- One of six posts that hold up the lid of a control box.
- Below: a floor 7 mm thick in all, with a 5.5 mm hole on the post's axis.
- Above: a lid of 1.5 mm sheet, also with a 5.5 mm hole. Its underside lies 121.5 mm above the floor.
- The lid comes off for service, together with the box's walls, which are welded to it; the post stays on the floor.
- Load: a sixth of a 2.5 kg cover.
- The box is full of wires and tubes, so the post should be slim and smooth.
- 120 a year.

The 5.5 mm holes suit M5 screws, so the post is a long spacer with an M5 thread in each end, 13 mm deep. The lid's screw can then come out while the lower one keeps the post standing.

Hexagon bar, 10 mm across flats, leaves 2.5 mm of metal around the thread. It also gives a spanner something to hold while the lower screw is tightened, which round bar wouldn't. Once the lid is on, its walls keep a spanner out. The lower screw is therefore tightened harder than the lid's, so that the post doesn't turn when the lid's screw is undone. The load of about 4 N asks nothing of the section.

Cut to 121.5 mm, the post fills the space between floor and lid exactly, so the thin lid is not bent by its screws. A lathe faces and taps both ends of the 6061 bar. The flats stay as bought.

CAD program (CadQuery, mm):

```python
"""Cover post."""

import math
import cadquery as cq

PITCH = {3: 0.5, 4: 0.7, 5: 0.8, 6: 1.0, 8: 1.25}
LINING_T = 1
DECK_T = 6
FLOOR_T = LINING_T + DECK_T
BOX_H = 130
SKIN = 1.5
WALL_H = BOX_H - SKIN
POST_AF = 10
POST_L = WALL_H - FLOOR_T


def tapped(size, depth, point=118):
    """A coarse metric thread; a blind one is drilled two pitches deeper."""
    pitch = PITCH[size]
    d = round(size - pitch + 0.01, 1)
    drilled = depth + 2 * pitch
    tip = drilled + d / 2 / math.tan(math.radians(point / 2))
    corners = [(0, 0), (size / 2, 0), (size / 2, depth), (d / 2, depth), (d / 2, drilled), (0, tip)]
    return cq.Workplane("XZ").polyline(corners).close().revolve(360, (0, 0), (0, 1))


bore = tapped(5, 13)

post = (
    cq.Workplane("XY")
    .polygon(6, POST_AF / math.cos(math.radians(30)))
    .extrude(POST_L)
    .cut(bore.mirror("XY").translate((0, 0, POST_L)))
    .cut(bore)
)

result = post
```
